One shaft carries everything that turns in a 400 W servo motor: 3.81 N m peak, 5000 rpm, 180 N radial at +17.5 and 90 N axial. Positions are from the mounting face, plus toward the output. The output is 14 h6, ending at +30, with an M5 thread and a 5 x 5 x 20 key centred at +17.5; a 3 mm high pilot surrounds it. A 15 mm lip seal runs from +2.5 to -2.5. Bearings: 15 x 35 x 11 from -5 to -16, held both ways, and 10 x 30 x 9 from -123 to -132, behind a 10 x 16 x 1.2 support ring. A 15 mm bore core lies from -27.5 to -76.5 between 3 mm balance rings. A 12 mm bore brake hub lies from -88.5 to -98.5, with a 4 x 4 x 8 key and a snap ring behind it. An 8 mm bore encoder hub, with a 2 x 4 round key and an M3 screw, fits the tail, which ends at -146. 10,000 a year.

I let the diameters fall both ways from a 19 mm collar, so the front bearing goes on from the front, and core, brake hub and rear bearing from behind. C45 is turned, knurled, milled, quenched and tempered, then ground between centres, which puts both bearing seats, output and tail on one axis. For that, the mouths of its two threads are 60° centres, 8 across at the output and 4.6 at the tail, with seats 1.5 and 0.8 wide across the radius. Plain 90° countersinks, 5.6 and 3.8 across, would be only 0.3 and 0.4 wide, and a 60° centre would ride on the thread's edge. Behind the centres, 9.4 of M5 thread and 6.6 of M3 remain.

Strength isn't critical. At the front circlip groove, 14.3 across, the radial load bends with 180 x 22.5 = 4,050 N mm, or 14 MPa before notch effect, and peak torque adds 7 MPa of shear.

Fits decide the seats: k5 under both bearings, 0.04 of interference plus a straight knurl under the core, and g5 on the tail so that the encoder hub slides on. The step to 15 stands at +5, so a pulley stops 2 clear of the pilot. The step in front of the rear bearing is only 1 high, which is why the support ring leans on it. All three keyways lie on one side.

The part in build123d (millimetres):

```python
"""Shaft. z = 0 is the mounting face and +Z points to the output; the X_ names are places along this axis."""

from math import radians, tan
from build123d import *

FLANGE_T = 7
HOUSING_L = 90
BRAKE_HOUSING_L = 39.5
X_HOUSING = -FLANGE_T
X_BRAKE_HOUSING = X_HOUSING - HOUSING_L
X_COVER = X_BRAKE_HOUSING - BRAKE_HOUSING_L
M3 = 3
M3_CORE = 2.5
FRONT_BEARING = (15, 35, 11)  # 6202
X_FRONT_BEARING = -5
X_COLLAR = X_FRONT_BEARING - FRONT_BEARING[2]
SHEET_T = 0.35
SHEETS = 140
STACK_L = SHEET_T * SHEETS
X_STACK = -27.5
X_STACK_END = X_STACK - STACK_L
DOWEL = (2, 4)
CORE_BORE = 15
BALANCE_T = 3
SHAFT_D, X_SHAFT_END, X_SHAFT_STEP = 13.995, 30, 5  # the step stops a hub clear of the pilot
END_TAP, END_TAP_CORE, END_TAP_L, END_TAP_DRILL_L = 5, 4.2, 12, 15.5
KEYWAY, X_KEYWAY = (20, 5, 3), 17.5  # for a key DIN 6885 A 5 x 5 x 20, on the -Y side
BEARING_TIGHT, CORE_TIGHT = 0.005, 0.04  # bearing seats k5; the core's seat is straight-knurled on top of this
COLLAR_D, NECK_D, HUB_BORE, HUB_PLAY, TAIL_D, TAIL_PLAY = 19, 14.5, 12, 0.02, 8, 0.005
HUB_L, HUB_KEY = 10, (8, 4, 2.5)  # seat of a key DIN 6885 A 4 x 4 x 8
SHAFT_CLIP_T, CLIP_PLAY, FRONT_GROOVE_D, HUB_GROOVE_D = 1, 0.1, 14.3, 11.4  # DIN 471 15 and snap ring SW 12
X_TAIL_END, TAIL_TAP_L, TAIL_DRILL_L = -146, 8, 10.5
TAIL_KEY, X_TAIL_KEY = (6, DOWEL[0], 1.2), X_TAIL_END + 4  # seat of the round key that clocks the encoder's hub
REAR_WALL_T = 3
REAR_BEARING = (10, 30, 9)  # 6200
SUPPORT_RING = (10, 16, 1.2)  # DIN 988; it gives the 6200 a shoulder of the catalogue's height
WAVE_H = 1.5
X_REAR_WALL = X_COVER + REAR_WALL_T
X_REAR_BEARING = X_REAR_WALL + WAVE_H + REAR_BEARING[2]
MAGNET_BODY_L = 19
BRAKE_PILOT_L = 1.5
X_BRAKE = X_REAR_BEARING + BRAKE_PILOT_L + 0.5
AIR_GAP = 0.2
ARMATURE_T = 2.8
X_POLE = X_BRAKE + MAGNET_BODY_L
X_ARMATURE = X_POLE + AIR_GAP
X_DISC = X_ARMATURE + ARMATURE_T
X_HUB = X_DISC + 0.5 + HUB_L  # the hub runs clear of the armature
TOP = (Align.CENTER, Align.CENTER, Align.MAX)


def slope(length, angle):
    return length * tan(radians(angle))


FLIP = Rot(0, 180, 0)


def outline(points, plane=Plane.XY):
    """A face through points (u, v) or (u, v, corner radius)."""
    with BuildSketch(plane) as sketch:
        with BuildLine():
            Polyline([p[:2] for p in points], close=True)
        make_face()
        for u, v, r in (p for p in points if len(p) == 3):
            fillet(sketch.vertices().sort_by_distance((u, v, 0))[0], r)
    return sketch.sketch


def half_section(points):
    """The (r, z) section of a turned shape."""
    return outline(points, Plane.XZ)


def ring(bore, outside):
    with BuildSketch() as sketch:
        Circle(outside / 2)
        Circle(bore / 2, mode=Mode.SUBTRACT)
    return sketch.sketch


def drilled(d, depth, core=None, drill_depth=None, angle=140):
    """A hole from z = 0 downward. A blind thread runs out in its core drill's point."""
    with BuildPart() as hole:
        if core:
            points = [(core / 2, -depth), (core / 2, -drill_depth), (0, -drill_depth - slope(core / 2, 90 - angle / 2))]
        else:
            points = [(0, -depth)]
        revolve(half_section([(0, 1), (d / 2, 1), (d / 2, -depth), *points]), Axis.Z)
    return hole.part


def shaft_steps():
    """Diameter and rear end of each step of the shaft, from the front."""
    return [(SHAFT_D, X_SHAFT_STEP), (FRONT_BEARING[0] + BEARING_TIGHT, X_COLLAR), (COLLAR_D, X_STACK + BALANCE_T),
            (CORE_BORE + CORE_TIGHT, X_STACK_END - BALANCE_T - 0.5), (NECK_D, X_HUB), (HUB_BORE - HUB_PLAY, X_REAR_BEARING + SUPPORT_RING[2]),
            (REAR_BEARING[0] + BEARING_TIGHT, X_REAR_BEARING - REAR_BEARING[2] - 0.5), (TAIL_D - TAIL_PLAY, X_TAIL_END)]


SHAFT_GROOVES = [(FRONT_GROOVE_D, X_FRONT_BEARING), (HUB_GROOVE_D, X_HUB - HUB_L - SHAFT_CLIP_T - CLIP_PLAY)]  # diameter, rear flank
SHAFT_CHAMFERS = (0.5, 0.3, 0.2, 0.2, 0.2, 0.2, 0.4, 0.4)  # the lead-in of each step
END_CENTRE_D, TAIL_CENTRE_D = 8, 4.6  # 60-degree centres at the threads' mouths, for grinding
KEYWAYS = [(KEYWAY, X_KEYWAY, SHAFT_D), (HUB_KEY, X_HUB - HUB_L / 2, HUB_BORE), (TAIL_KEY, X_TAIL_KEY, TAIL_D)]  # sizes, middle, the shaft's diameter there


def shaft_profile():
    """The (r, z) outline from the output end to the tail."""
    points, front = [], X_SHAFT_END
    for (d, rear), c in zip(shaft_steps(), SHAFT_CHAMFERS):
        r = d / 2
        points += [(r - c, front), (r, front - c), (r, rear)] if front > X_COLLAR - 1 else [(r, front), (r, rear + c), (r - c, rear)]
        front = rear
    return points


with BuildPart() as shaft:
    revolve(half_section([(0, X_SHAFT_END), *shaft_profile(), (0, X_TAIL_END)]), Axis.Z)
    for d, z in SHAFT_GROOVES:
        with BuildSketch(Plane.XY.offset(z)):
            add(ring(d, COLLAR_D))
        extrude(amount=SHAFT_CLIP_T + CLIP_PLAY, mode=Mode.SUBTRACT)
    for (length, width, depth), z, d in KEYWAYS:
        with BuildSketch(Plane.XZ.offset(d / 2 - depth)):
            with Locations((0, z)):
                SlotOverall(length, width, rotation=90)
        extrude(amount=depth + 1, mode=Mode.SUBTRACT)
    with Locations((0, 0, X_SHAFT_END)):
        add(drilled(END_TAP, END_TAP_L, END_TAP_CORE, END_TAP_DRILL_L), mode=Mode.SUBTRACT)
        Cone(0, END_CENTRE_D / 2, slope(END_CENTRE_D / 2, 60), align=TOP, mode=Mode.SUBTRACT)
    with Locations(Pos(0, 0, X_TAIL_END) * FLIP):
        add(drilled(M3, TAIL_TAP_L, M3_CORE, TAIL_DRILL_L), mode=Mode.SUBTRACT)
        Cone(0, TAIL_CENTRE_D / 2, slope(TAIL_CENTRE_D / 2, 60), align=TOP, mode=Mode.SUBTRACT)

result = shaft.part
```
